Our robot charges by driving up to a dock, at 29.4 V and 25 A. This part holds its two copper contacts on the steel front plate and keeps them apart from it and from each other.

- Contacts: pads 32 x 26 mm, one above the other, 50 mm between centres. Each has a flat shank behind it, 16 x 11 mm with 4 mm corner radii, which must not turn.
- The pads' backs sit 20 mm in front of the plate.
- The plate has a 36 mm hole behind each contact, and M5 threads 27 mm to each side of the middle between them.
- The front skirt has a 35 x 29 mm window at each pad.

Expect a push of some 40 N per pad from the dock's springs. Yearly quantity: 400.

Acetal insulates, machines cleanly and hardly takes up water, so the shank holes keep their size. At 400 a year I mill it from plate and save a mould. All features are cut from one side.

A 6 mm base, 72 x 84 mm, lies on the steel plate and takes two M5 screws. From it rise two blocks of the pads' own size, 32 x 26 mm, to the full 20 mm. They support each pad over its whole face and are 1.5 mm smaller all round than the skirt's windows. The blocks stand 24 mm apart.

Each block has a through hole of 16.2 x 11.2 mm. Its flat sides keep the shank from turning while the cable's screw is tightened behind. In the plate's 36 mm hole the shank stays more than 9 mm from the steel.

The model, in FreeCAD:

```python
"""Dock insulator."""

import FreeCAD as App
import Part
from FreeCAD import Vector

BOTH = (1, -1)
CLEAR = {3: 3.4, 4: 4.5, 5: 5.5, 6: 6.6, 10: 11, 12: 13}
DOCK_PITCH = 50
CONTACT = (32, 26, 3)
INSULATOR = (72, 84, 5)
INSULATOR_BASE = 6
INSULATOR_H = 20
DOCK_SCREW_X = 27
SHANK = (16, 11, 4)
SHANK_PLAY = 0.2
SHANK_HOLE = (SHANK[0] + SHANK_PLAY, SHANK[1] + SHANK_PLAY, SHANK[2])
CONTACTS = [(0, j * DOCK_PITCH / 2) for j in BOTH]


def rounded_box(length, width, radius, height, at=(0, 0)):
    """A box standing on z = 0, centred on a point, with rounded upright edges."""
    box = Part.makeBox(length, width, height, Vector(at[0] - length / 2, at[1] - width / 2, 0))
    return box.makeFillet(radius, [e for e in box.Edges if e.BoundBox.ZLength > height / 2])


def disc(d, z0, z1, at=((0, 0),)):
    """Cylinders along z, one at each point."""
    return [Part.makeCylinder(d / 2, z1 - z0, Vector(x, y, z0)) for x, y in at]


def grid(dx, dy, about=(0, 0)):
    """The corners of a hole pattern; a pitch of 0 gives a pair."""
    return [(about[0] + i * dx / 2, about[1] + j * dy / 2) for i in BOTH[:1 + bool(dx)] for j in BOTH[:1 + bool(dy)]]


insulator = rounded_box(*INSULATOR, INSULATOR_BASE)
insulator = insulator.multiFuse([rounded_box(*CONTACT, INSULATOR_H, at) for at in CONTACTS]).removeSplitter()
for at in CONTACTS:
    insulator = insulator.cut(rounded_box(*SHANK_HOLE, INSULATOR_H, at))
for screw in disc(CLEAR[5], 0, INSULATOR_BASE, grid(2 * DOCK_SCREW_X, 0)):
    insulator = insulator.cut(screw)

result = insulator.removeSplitter()
Part.show(result)
```
